A lift-off door on a rover is latched by a small hook. We need the pivot on which the hook turns; it should also carry the door's weight while the user lines it up.

Take the door's inner face as zero. The door is 1.52 mm thick with a 6.2 mm hole, and the hook in front of it has the same thickness and hole. A curved spring washer in front of the hook gives 45 N when it is pressed to 0.96 mm, under a cap washer with an M4 screw. That height must not depend on how hard the screw is tightened.

Behind the door is a fixed lip, 1.52 mm thick, with a 10.6 mm hole on the same axis. Behind the lip, a space 16 mm across and 25 mm deep is free. A fixed stud beside the pivot has a neck that ends 3.3 mm in front of the lip; the door must stay carried until it has passed that. Outdoor use, two a year.

Door, hook and spring add up to 1.52 + 1.52 + 0.96 = 4.0 mm. I make the 6 mm spigot exactly that long. The cap washer is tightened home on its end, and the spring keeps its 45 N whatever the torque.

Behind the door the bush widens to 10 mm, so its shoulder stops against the sheet. This nose fits the lip's hole with 0.3 mm all round and carries the door. It is full size for 6 mm, which keeps the door up well past the 3.3 mm of the stud's neck. The last 4 mm taper to 7 mm, so the nose finds the hole by feel.

A round part with a thread is a turning job. Stainless steel 303 cuts well and needs no coat that a moving hook would rub off. The M4 thread is 8.5 mm deep and stays blind. A 1.2 mm slot across the nose takes a screwdriver, to hold the bush while the screw is tightened.

The part in FreeCAD (millimetres):

```python
"""Hook bush. Door, hook and spring washer sit on its spigot. Its nose carries the door until the door is clear of the stud's neck."""

import FreeCAD as App
import Part
from FreeCAD import Vector

PITCH = {3: 0.5, 4: 0.7, 5: 0.8, 6: 1, 8: 1.25}
BUSH_D = 10
BUSH_L = 10
BUSH_TIP = 7
BUSH_TAPER = 4
PIVOT_D = 6
PIVOT_L = 4
PIVOT_THREAD = 8.5
STUD_SLOT = (1.2, 1.2)


def holes(shape, places, diameter, depth):
    """Plain holes that run against each place's z."""
    for x, y, z in places:
        shape = shape.cut(Part.makeCylinder(diameter / 2, depth, Vector(x, y, z - depth)))
    return shape


def tapped(shape, places, size, depth):
    """Blind threads, drilled three pitches deeper."""
    shape = holes(shape, places, size, depth)
    return holes(shape, places, round(size - PITCH[size], 1), depth + 3 * PITCH[size])


BUSH_OUTSIDE = [(BUSH_TIP / 2, -BUSH_L), (BUSH_D / 2, BUSH_TAPER - BUSH_L), (BUSH_D / 2, 0), (PIVOT_D / 2, 0), (PIVOT_D / 2, PIVOT_L - 0.3), (PIVOT_D / 2 - 0.3, PIVOT_L)]


def lathe_section(outside):
    inside = [(0, outside[0][1]), (0, outside[-1][1])]
    points = [Vector(x, 0, z) for x, z in outside + inside[::-1]]
    return Part.Face(Part.makePolygon(points + points[:1]))


bush = lathe_section(BUSH_OUTSIDE).revolve(Vector(0, 0, 0), Vector(0, 0, 1), 360)
bush = tapped(bush, [(0, 0, PIVOT_L)], 4, PIVOT_THREAD)
slot = Part.makeBox(BUSH_D, *STUD_SLOT, Vector(-BUSH_D / 2, -STUD_SLOT[0] / 2, -BUSH_L))
bush = bush.cut(slot)  # holds it while the screw is tightened

result = bush.removeSplitter()
Part.show(result)
```
